The crossbar of a chuck key: two hands turn the key by it. It goes through a shank 14 mm across, in a reamed 7.5 hole, and has to stay centred there for good, without a separate fastener.

A normal pull puts 20 N m into the shank, and no hand should need more than about 250 N for that. Someone leaning on the key may reach 60 N m, and the bar should not stay bent afterwards. It is handled all day, with oily fingers and coolant mist about. We make 1,000 keys a year.

Two hands, each pressing 10 mm in from the end of a 105 mm bar, make 20 N m with 20 / 0.085 = 235 N each. That is inside the limit and sets the length.

At 60 N m, with the hands right at the ends, each end sees 571 N. Bending where the arm leaves the shank is 571 x 45.5 / 40.6 = 640 MPa. Plain C45 would stay bent, so the turned bar is hardened and tempered to 40 to 45 HRC, then ground and blackened. At that hardness it yields at about 1,000 MPa or more, so it springs back. The tempering can't be skipped: a bar left as quenched is brittle and could snap in the hands.

Only the middle is tight. Over 12 mm it is 7.55 across, 0.05 over the hole, and it lies wholly inside the 14 mm shank. The arms are 7.45, so half the bar slides through freely before the press begins. Short tapers, 1 mm long, lead into the seat from both sides. The ends have 0.5 chamfers for the hands.

CAD program (FreeCAD, mm):

```python
"""Key bar."""

import FreeCAD as App
import Part
from FreeCAD import Vector

PLAY = 0.05  # running fits
EDGE = 0.5
BAR_D = 7.5
BAR_L = 105
BAR_SEAT_L, BAR_TIGHT = 12, 0.05  # the bar is tight only inside the shank


def turned(outline):
    """Revolves a half section about Z."""
    points = [Vector(d / 2, 0, z) for d, z in outline]
    section = Part.Face(Part.makePolygon(points + points[:1]))
    return section.revolve(Vector(0, 0, 0), Vector(0, 0, 1), 360)


ARM_D, BAR_SEAT_D, BAR_SEAT_FROM, BAR_SEAT_TO = BAR_D - PLAY, BAR_D + BAR_TIGHT, (BAR_L - BAR_SEAT_L) / 2, (BAR_L + BAR_SEAT_L) / 2
KEY_BAR = [(0, 0), (ARM_D - 2 * EDGE, 0), (ARM_D, EDGE),
           (ARM_D, BAR_SEAT_FROM - 1), (BAR_SEAT_D, BAR_SEAT_FROM), (BAR_SEAT_D, BAR_SEAT_TO), (ARM_D, BAR_SEAT_TO + 1),
           (ARM_D, BAR_L - EDGE), (ARM_D - 2 * EDGE, BAR_L), (0, BAR_L)]

result = turned(KEY_BAR)
Part.show(result)
```
